A ground radar must look straight down beside a drone's battery box and be guarded against knocks from below. The radar weighs 80 g and measures 36 x 56 x 38 mm high; its lower face must stay wholly uncovered. Its back has two M3 threads 28 mm apart along its long side. From the box wall's outer face, the radar's centre should stand 59.5 mm out, with its long side pointing outward. The wall offers two M4 threads, 28 mm apart on a level line, and the radar is centred between them. There is free room for 60 mm of height and 110 mm of reach. It flies in rain and rotor vibration, and 120 a year are needed.

A single bent channel holds the radar and, with its leaves joined at the tip, guards it. It is folded from 1.5 mm 5052 strip, 50 mm wide, with its back against the box and two leaves reaching out 99.5 mm. Leaves so long and so close would foul a press brake's punch, so both are bent round a 37 mm block.

The leaves' outer faces are 40 mm apart. The radar hangs from the upper one by two screws in 3.4 mm holes, so its 38 mm body ends 0.5 mm above the lower leaf's underside. A knock from below meets the leaf first.

A window of 38 x 58 mm in the lower leaf leaves 1 mm round the radar, so no metal lies in front of its face. That keeps 6 mm of leaf on each side and 11 mm at the tip. The window is milled after bending, with a block between the leaves, so it lines up with the radar's holes. Two 4.5 mm holes in the back meet the box's threads.

Alone, the lower leaf is too soft to guard the radar. The two 6 mm strips beside the window would let 1 N at the tip lift it by more than 0.5 mm, so the radar's face would take the knock, and about 14 N would bend the strips for good. So the leaves are joined at the tip by two aluminium spacers, 6 mm thick and 37 mm long. They stand 38 mm apart and 5.5 mm from the tip, each clamped by an M3 x 45 screw and lock nut through 3.4 mm holes in both leaves. The lower leaf's two holes are drilled along with the window, so they line up with the upper ones. Even if the spacers only act as hinged struts, the upper leaf takes two thirds of the load, and the radar rises with the lower one. The strips then bend for good at about 3 x 14 = 42 N. The model below is the shelf alone, with the spacers' screw holes.

The part in FreeCAD (millimetres):

```python
"""Radar shelf. The radar hangs from the upper leaf. The lower one is there to guard it, and leaves its whole radome free.

z points up and y out from the box. The origin lies in the drone's middle: the wall's outer face is at y = 112.5, and its two threads are centred on x = -20, z = -130.
"""

import FreeCAD as App
import Part
from FreeCAD import Vector

CLEAR = {2.5: 2.9, 3: 3.4, 4: 4.5, 5: 5.5, 6: 6.6, 8: 8.4}  # clearance holes
SHEET_T = 1.5
BOX_Y = 114
BEND_R = 1.5
SIDE_Y = BOX_Y - SHEET_T  # outer face of a side
SHELF_X, SHELF_W, SHELF_END, SHELF_Z, SHELF_SCREW_PITCH = -20, 50, 212, (-150, -110), 28
RADAR_Y, RADAR_SIZE, RADAR_SCREW_PITCH, RADAR_MARGIN = 172, (36, 56, 38), 28, 1
TIP_SCREW_PITCH, TIP_SCREW_EDGE = 38, 5.5  # two screws with spacers join the leaves at the tip


def bent_block(y, z_low, z_high, radius):
    """A block as wide as the shelf, from y to the shelf's end, with its two edges along x at y rounded."""
    block = Part.makeBox(SHELF_W, SHELF_END - y, z_high - z_low, Vector(SHELF_X - SHELF_W / 2, y, z_low))
    bends = [e for e in block.Edges if abs(e.CenterOfMass.x - SHELF_X) < 0.01 and abs(e.CenterOfMass.y - y) < 0.01]
    return block.makeFillet(radius, bends)


def holes(places, diameter, depth, direction):
    return [Part.makeCylinder(diameter / 2, depth, place, direction) for place in places]


DOWN, OUT = Vector(0, 0, -1), Vector(0, 1, 0)
SHELF_SCREWS = [Vector(SHELF_X + x, SIDE_Y, sum(SHELF_Z) / 2) for x in (-SHELF_SCREW_PITCH / 2, SHELF_SCREW_PITCH / 2)]
RADAR_SCREWS = [Vector(SHELF_X, RADAR_Y + y, SHELF_Z[1]) for y in (-RADAR_SCREW_PITCH / 2, RADAR_SCREW_PITCH / 2)]
TIP_SCREWS = [Vector(SHELF_X + x, SHELF_END - TIP_SCREW_EDGE, SHELF_Z[1]) for x in (-TIP_SCREW_PITCH / 2, TIP_SCREW_PITCH / 2)]
RADAR_WINDOW = (RADAR_SIZE[0] + 2 * RADAR_MARGIN, RADAR_SIZE[1] + 2 * RADAR_MARGIN, 4)  # width, length, corner radius

# the bent channel: its back on the wall, its legs outward
shelf = bent_block(SIDE_Y, SHELF_Z[0], SHELF_Z[1], BEND_R + SHEET_T)
shelf = shelf.cut(bent_block(BOX_Y, SHELF_Z[0] + SHEET_T, SHELF_Z[1] - SHEET_T, BEND_R))

# the radar's window in the lower leaf
width, length, radius = RADAR_WINDOW
window = Part.makeBox(width, length, SHEET_T, Vector(SHELF_X - width / 2, RADAR_Y - length / 2, SHELF_Z[0]))
corners = [e for e in window.Edges if abs(e.CenterOfMass.z - (SHELF_Z[0] + SHEET_T / 2)) < 0.01]
window = window.makeFillet(radius, corners)

cutters = [window]
cutters += holes(RADAR_SCREWS, CLEAR[3], SHEET_T, DOWN)
cutters += holes(TIP_SCREWS, CLEAR[3], SHELF_Z[1] - SHELF_Z[0], DOWN)  # through both leaves
cutters += holes(SHELF_SCREWS, CLEAR[4], SHEET_T, OUT)
for cutter in cutters:
    shelf = shelf.cut(cutter)

result = shelf.removeSplitter()
Part.show(result)
```
